Two of these hang a barrow's wheel from its frame rails, so 200,000 are needed a year. Take the axle's centre as the datum, at the end face of a fixed 20 mm steel sleeve. An M12 bolt runs through the sleeve and clamps the part against that face. The rail is a 30 mm steel tube above it, which must not be drilled: its underside is 30 mm above the axle, and its centre line passes 27 mm outboard of the sleeve's end, splayed by 7.5 degrees. Inboard is the wheel, so nothing may project that way. The wheel pushes up with about 480 N, more over kerbs, and a loose spacer 26 mm across rubs against the inner face under side thrust. It works in mud and rain.

The rail is outboard of the sleeve's end, so the part is an angle: a web against the sleeve and a flange turned outward under the rail, where it is welded. It is stamped from 4 mm S355 in a progressive die.

From the web's middle to the rail is 25 mm, so the flange bends with 480 N x 25 mm = 12 N m. Over its 60 mm length that is about 75 MPa, which leaves room for kerbs. The flange is 38 mm wide; the splayed rail stays on its flat all along, with room for a weld on the outer side.

The web narrows to a 16 mm radius round the axle, which backs the whole spacer and leaves 9.5 mm of metal round the 13 mm hole. The bend's inside radius is 8 mm.

CAD program (OpenSCAD, mm):

```openscad
// Axle bracket. Its origin is on the axle, at the web's inner face; the flange points along y.

$fn = 96;

M12_HOLE = 13;
BRACKET_T = 4;
BRACKET_BEND_R = 8;
BRACKET_W = 60;
BRACKET_FLANGE = 38;
BRACKET_END_R = 16;
BRACKET_SHOULDER = 12;
TUBE_D = 30;
RAIL_RISE = 45;
eps = 0.01;

function arc(r, center, from, to, steps = $fn / 4) =
    [for (i = [0:steps]) let (a = from + (to - from) * i / steps) center + r * [cos(a), sin(a)]];

// The bent strip along x, with its outer faces at y = 0 and z = top; it runs on below the web's round end.
module bent_strip(top) {
    outer_r = BRACKET_BEND_R + BRACKET_T;
    bottom = -BRACKET_END_R - BRACKET_T;
    bend = [outer_r, top - outer_r];
    rotate([90, 0, 90])
        linear_extrude(BRACKET_W + 2 * eps, center = true)
            polygon(concat(
                [[BRACKET_FLANGE, top]],
                arc(outer_r, bend, 90, 180),
                [[0, bottom], [BRACKET_T, bottom]],
                arc(BRACKET_BEND_R, bend, 180, 90),
                [[BRACKET_FLANGE, top - BRACKET_T]]
            ));
}

// The axle bracket's outline about the axle, up to the height top, with the axle hole.
module bracket_web(top) {
    translate([0, BRACKET_FLANGE + eps, 0])
        rotate([90, 0, 0])
            linear_extrude(BRACKET_FLANGE + 2 * eps)
                difference() {
                    // The sloping sides run from the shoulders, tangent to the round end
                    hull() {
                        circle(r = BRACKET_END_R);
                        translate([-BRACKET_W / 2, BRACKET_SHOULDER])
                            square([BRACKET_W, top - BRACKET_SHOULDER]);
                    }
                    circle(d = M12_HOLE);
                }
}

top = RAIL_RISE - TUBE_D / 2;
intersection() {
    bent_strip(top);
    bracket_web(top + eps);
}
```
